On a drone's landing gear, a carbon strut of 25 mm outside diameter stands on a carbon skid of 20 mm, and a joint is needed that stays on the skid for good but lets the strut go for repair. The two axes meet at right angles, and the strut's end lies 13 mm from the skid's axis. Foam sleeves of 42 mm diameter on the same skid begin 50 mm from the strut's axis and take the landing; at least 8 mm of their thickness must be free to compress before the joint touches ground. One leg then carries 425 N, with up to half as much along the skid when the craft slides, in wet and dirt, and 480 joints are used a year.

Two crossing tubes, a clamp and ribs make an awkward block to mill but an easy one to sinter. PA12 is tough, doesn't rust and needs no tool.

- The skid passes through a sleeve 42 mm long and 24 mm across. Its radius is 9 mm less than the foam's, so the foam has 9 mm of stroke. The 20.1 mm bore leaves room for adhesive.
- The strut stands 39 mm deep in a 30 mm upright and rests on about 3 mm of nylon over the skid. Its ring of 111 mm² presses there with 425 / 111 = 3.8 MPa.
- An 8 mm thick rib runs from the upright out to both ends of the sleeve, because a sliding landing bends the joint along the skid.
- The upright has a 1.2 mm slot on one side. An M3 screw through two small ears closes it on the strut, and the far ear has a 4 mm hole for a brass insert, since nylon threads wear.

The model, in build123d:

```python
"""Skid tee. x along the skid, z up the strut, y outward."""

from build123d import *

SKID_D = 20
STRUT_D = 25
STRUT_FROM = 13
TEE_D, TEE_STRUT_SCREW, TEE_EAR = 24, (-18, 43), 6  # the foam has 9 mm of stroke before a tee meets the ground
CLEARANCE = {2.2: 2.5, 2.5: 2.9, 2.9: 3.3, 3: 3.4, 4: 4.5, 6: 6.4, 12: 12.3}
DOWN = (Align.CENTER, Align.CENTER, Align.MAX)


def facing(origin, z_dir, x_dir):
    return Plane(origin, x_dir, z_dir).location


FLIP = Rot(180, 0, 0)
TO_X, TO_BACK = facing((0, 0, 0), (1, 0, 0), (0, 1, 0)), facing((0, 0, 0), (-1, 0, 0), (0, 1, 0))
TEE_SCREW = Pos(TEE_EAR, *TEE_STRUT_SCREW) * TO_X


def hole(diameter, depth):
    Cylinder(diameter / 2, depth, align=DOWN, mode=Mode.SUBTRACT)


def lead_in(diameter, size):
    Cone(diameter / 2 - size, diameter / 2 + size, 2 * size, align=DOWN, mode=Mode.SUBTRACT)


def outline(points, mode=Mode.ADD):
    area = sum(a[0] * b[1] - b[0] * a[1] for a, b in zip(points, points[1:] + points[:1]))
    Polygon(*(points if area > 0 else points[::-1]), align=None, mode=mode)


def turned(profile):
    """A solid about z from its half section, as (diameter, z)."""
    with BuildPart() as part:
        with BuildSketch(Plane.XZ):
            outline([(d / 2, z) for d, z in profile])
        revolve(axis=Axis.Z)
    return part.part


with BuildPart() as tee:
    Cylinder(TEE_D / 2, 42, rotation=(0, 90, 0))
    add(turned([(0, 0), (22, 0), (30, 14), (30, 51), (28, 52), (0, 52)]))
    with BuildSketch(Plane.XZ):
        outline([(-21, 6), (21, 6), (21, 13), (14, 30), (-14, 30), (-21, 13)])
    extrude(amount=4, both=True)
    with Locations((0, TEE_STRUT_SCREW[0] + 1.5, TEE_STRUT_SCREW[1])):
        Box(2 * TEE_EAR, 11, 2 * TEE_EAR)
    Cylinder((SKID_D + 0.1) / 2, 42, rotation=(0, 90, 0), mode=Mode.SUBTRACT)
    with Locations((0, 0, 52)):
        hole(STRUT_D + 0.1, 52 - STRUT_FROM)
        lead_in(STRUT_D + 0.1, 0.6)
    with Locations(Pos(21, 0, 0) * TO_X, Pos(-21, 0, 0) * TO_BACK):
        lead_in(SKID_D + 0.1, 0.6)
    with Locations((0, 0, 22)):
        Box(1.2, 30, 40, align=(Align.CENTER, Align.MAX, Align.MIN), mode=Mode.SUBTRACT)
    with Locations(TEE_SCREW):
        hole(CLEARANCE[3], TEE_EAR)
    with Locations(TEE_SCREW * Pos(0, 0, -2 * TEE_EAR) * FLIP):
        hole(4, TEE_EAR)

result = tee.part
```
